A thumb that twists while pressing a pipette's plunger could change the set volume. This cap takes the thumb's push and must keep the twist from the setting knob under it. Heights are from the knob's rim.
- Plunger rod: its end stands at height 1.2, a flat face about 2.0 × 2.9 mm on the axis. It takes the push.
- Knob: Ø25 outside; Ø6.4 hub up to height 0.8. Its mouth is Ø20.2 at 0.4 to 0.7 below the rim, then widens at 35° to Ø21.04 at 1.3 below and stays open to 2.5 below.
- The cap must not fall off when the pipette is turned over.
- The setting resists about 25 N·mm (estimate).
- Thumb force: 25 N for the last drop, 45 N in misuse.
- 70% ethanol, 121 °C steam.
- 20,000 a year.

What matters is the radius at which the cap rubs. It stands on the rod's end with a pad only 2 mm across. At 25 N and a friction of 0.3, that passes on 25 × 0.3 × 0.67 mm = 5 N·mm, well under the 25 N·mm that would move the setting. Resting on the knob's rim, at about 11 mm radius, it would pass on 82 N·mm. The flange therefore stays 0.2 mm above the rim.

That holds for a push on the axis. Off it, the cap tips on its small pad until it touches the knob, and 3.3 mm out it passes on at least 25 × 0.3 × 3.3 mm = 25 N·mm. So a thumb that twists while it presses out the last drop off-centre can still move the setting. A wider pad would not help. The setting itself must hold harder before this is made: for a thumb halfway out on the cap, at least 25 × 0.3 × 6 mm = 45 N·mm.

A skirt with a 20.8 mm bead snaps through the 20.2 mm mouth and holds the cap. Behind the mouth the bead has 0.12 mm of room all round, so it does not drag.

Polypropylene gives enough for the snap, slides well on steel, and bears steam and ethanol. In misuse the pad carries 45 N / 3.14 mm² = 14.3 MPa. The dome is 1.5 mm thick over it and 24.6 mm across, a broad face for the thumb. Injection moulding makes it, with two slides for the bead.

CAD program (FreeCAD, mm):

```python
"""Button cap. Its z = 0 is the flange's underside, 0.2 mm above the knob's rim; the names call the knob "button"."""

import math

import FreeCAD as App
import Part
from FreeCAD import Vector

PLAY = 0.12  # a side, between mouldings
PITCH = 1.25
OVER = 0.4  # spare turns at each end of the range of the screw that sets the volume, for calibration
FRAME_Z = 37.5
SCREW_L = 25
SCREW_Z = FRAME_Z - OVER * PITCH - SCREW_L
ROD_L = 121
KEY_W = 2
ROD_TAIL = 2
ROD_Z = SCREW_Z - ROD_TAIL
BUTTON_Z = 120.8
BUTTON_H = 9
CAP_D = 24.6
DOME_H = 2.5
SNAP_R, SNAP, CAP_GAP = 10.1, 0.3, 0.2  # the cap turns freely on the rod's end, clear of the button's rim
CAP_Z = BUTTON_Z + BUTTON_H + CAP_GAP


def polyline(*points):
    """Straight edges through (x, z) points."""
    return Part.makePolygon([Vector(x, 0, z) for x, z in points]).Edges


def radius_arc(start, end, radius):
    """Short arc between (x, z) points, bulging left of its way, or right for a negative radius."""
    a, b = Vector(start[0], 0, start[1]), Vector(end[0], 0, end[1])
    chord = b - a
    sagitta = abs(radius) - math.sqrt(radius**2 - (chord.Length / 2) ** 2)
    left = Vector(-chord.z, 0, chord.x).normalize()
    middle = (a + b) * 0.5 + left * math.copysign(sagitta, radius)
    return Part.Arc(a, middle, b).toShape()


r, skirt, pivot = CAP_D / 2, SNAP_R - PLAY, ROD_Z + ROD_L - CAP_Z
dome_drop = DOME_H - 1.2
dome_r = ((r - 0.7) ** 2 + dome_drop**2) / (2 * dome_drop)  # level at the axis

edges = polyline((1.6, DOME_H - 1.2), (KEY_W / 2, pivot), (0, pivot), (0, DOME_H))  # pivot on the rod's end
edges.append(radius_arc((0, DOME_H), (r - 0.7, 1.2), dome_r))
edges.append(radius_arc((r - 0.7, 1.2), (r, 0.4), 0.8))
edges += polyline((r, 0.4), (r, 0), (skirt, 0), (skirt, -1.55), (SNAP_R + SNAP, -1.55), (SNAP_R + SNAP, -1.8), (skirt - 0.1, -2.5),
                  (skirt - 0.95, -2.5), (skirt - 1, 0.25))  # skirt with its snap bead
edges.append(radius_arc((skirt - 1, 0.25), (1.6, DOME_H - 1.2), -40))

profile = Part.Face(Part.Wire(edges))
result = profile.revolve(Vector(0, 0, 0), Vector(0, 0, 1), 360)
Part.show(result)
```
